The relay's indicator is a small LED on the circuit board, far behind the front. Bring its light to the face, where an electrician can see it.

All heights are from the board's top. The LED is up to 3.2 mm long and 1.1 mm high, and centred under the window. The window is a slot of 4.92 x 1.52 mm in the front case, long side in line with the LED. The case's wall there lies between 17.7 and 18.9 mm. A cover of tinted clear plastic closes flat on its outside, so nothing may stand out.

Behind the window, two posts 1.7 mm apart flank the slot's long sides, down to 11.9 mm. Lengthwise there is 12 mm of room.

The part is fitted from behind before the case goes on, and must then stay put without a further fixing. The air inside can reach 95 °C. Quantity: 100,000 a year.

The part has to be clear and keep its shape at 95 °C. Acrylic softens close to that, so it is polycarbonate, flame-retardant, moulded flat in a polished tool.

It is a blade 1.6 mm thick that runs straight from the LED to the face, 18.3 mm long. The posts leave it 0.1 mm and keep it upright.

The head is 5 x 1.6 mm, which is 0.08 mm over the window both ways, so it is pressed in and holds by itself. Below the head the blade widens to 6.6 mm. These shoulders stop against the back of the wall, and the head then ends 0.2 mm below the face, clear of the cover.

The foot stands 0.4 mm above the board, so it does not push on it. A notch 3.6 mm wide and 1 mm high straddles the LED, which puts the guide's entry face 1.4 mm above the board, just over the light.

The model, in FreeCAD:

```python
"""Light guide. Carries the indicator's light from the board to the window, in which it is pressed up to its shoulders.

Z points to the front. Its zero lies 11.6 mm behind the board's top, which is at BOARD_TOP.
"""

import FreeCAD as App
import Part
from FreeCAD import Vector

WALL = 1.2
FRONT = 30.5
GUIDE_W = 1.6
GUIDE_H = 5
BOARD_Z = 10
BOARD_T = 1.6
BOARD_TOP = BOARD_Z + BOARD_T


def mirrored(half):
    return [*half, *((-y, z) for y, z in reversed(half))]


foot, shoulder, head = BOARD_TOP + 0.4, FRONT - WALL, GUIDE_H / 2
half = [(1.8, foot + 1), (1.8, foot), (head + 0.8, foot), (head + 0.8, shoulder), (head, shoulder), (head, FRONT - 0.2)]
points = [Vector(-GUIDE_W / 2, y, z) for y, z in mirrored(half)]
outline = Part.Face(Part.makePolygon(points + points[:1]))
guide = outline.extrude(Vector(GUIDE_W, 0, 0))

result = guide
Part.show(result)
```
